A quartz fibre bundle brings UV light to the foot of an upright optical path. This part holds the bundle's end, pointing straight up at a lens.

Datum: the optical plate's front face, its vertical axis line, and the bench. The fibre's axis stands 38 mm out from the plate, on the axis line, and the light must leave at height 120. The bundle ends in a bought SMA adapter, screwed in from below: 4 mm of 1/4-36 thread above a hexagon, with the fibre's end level with the top of the thread. The light spreads at NA 0.3 from a 0.8 mm core. A silica window, 12.7 mm across and 1 mm thick, is to be bonded above it against drips of dilute acid or base.

At height 121 the plate has clearance holes for M4 x 16 screws, 7 mm to each side, and 3.05 mm dowel holes 14 mm to each side. The plate is 8 mm thick. A bulkhead covers its face below height 113. The load is only adapter and bundle. 200 a year.

The light must leave at 120 and the adapter's thread is 4 mm long, so the underside lies at 116, 3 mm above the bulkhead's edge. From there a plain bar, 36 mm wide, 48 mm long and 10 mm thick, reaches out from the plate. It is milled from 6061-T6 flat bar and anodised black.

The 10 mm thickness leaves 3 mm of metal above and below the M4 threads in the bar's end. The screws come through the 8 mm plate and enter 8 mm, so the threads are 9.5 mm deep. Two dowels outside them set the bar's place and keep it level. Their seats are reamed to 2.98 mm, tight for a 3 mm pin, because the pins should stay in the bracket and slide in the plate.

The adapter's hole runs right through. The light has 6 mm to go inside it and spreads to about 0.8 + 2 x 6 x 0.31 = 4.5 mm, which passes a 6.35 mm hole. The flat top round the hole seats the window, with 3.6 mm of bar beyond it in front.

CAD program (CadQuery, mm):

```python
"""Fibre bracket. x = 0 is the plate's front face, y = 0 its axis line; z = 0 is the bar's top, 126 mm above the bench."""

import cadquery as cq

BOTH = (-1, 1)
PITCH = {2.5: 0.45, 3: 0.5, 4: 0.7, 5: 0.8, 6: 1}
DEEP = {3: 7, 4: 9.5}
DOWEL_DEEP = 6
DOWEL_SEAT = 2.98
REACH = 38
MOUNT_T = 10
BRACKET_SCREWS, BRACKET_DOWELS = [(s * 7, -MOUNT_T / 2) for s in BOTH], [(s * 14, -MOUNT_T / 2) for s in BOTH]
SMA_D = 6.35


def holes(body, points, d, depth):
    return (
        body.copyWorkplane(cq.Workplane("YZ"))
        .pushPoints(points)
        .circle(d / 2)
        .cutBlind(depth)
    )


def tapped(body, points, d, depth=None):
    """Blind threads, drilled two pitches deeper."""
    depth = depth or DEEP[d]
    body = holes(body, points, d, depth)
    return holes(body, points, d - PITCH[d], depth + 2 * PITCH[d])


def reamed(body, points, d, depth):
    """A blind fit, drilled a little deeper."""
    body = holes(body, points, d, depth)
    return holes(body, points, round(d - 0.15, 1), depth + 0.5)


def dowel_seats(body, places):
    """In a face that lies on the optical plate."""
    return reamed(body, places, DOWEL_SEAT, DOWEL_DEEP)


def mount_bar(half, length):
    return (
        cq.Workplane("XY", origin=(0, 0, -MOUNT_T))
        .box(length, 2 * half, MOUNT_T, centered=(False, True, False))
        .edges("|Z and >X")
        .fillet(4)
    )


bracket = (
    mount_bar(18, REACH + 10)
    .copyWorkplane(cq.Workplane("XY"))
    .moveTo(REACH, 0)
    .circle(SMA_D / 2)
    .cutBlind(-MOUNT_T)
)
bracket = tapped(bracket, BRACKET_SCREWS, 4)
bracket = dowel_seats(bracket, BRACKET_DOWELS)

result = bracket
```
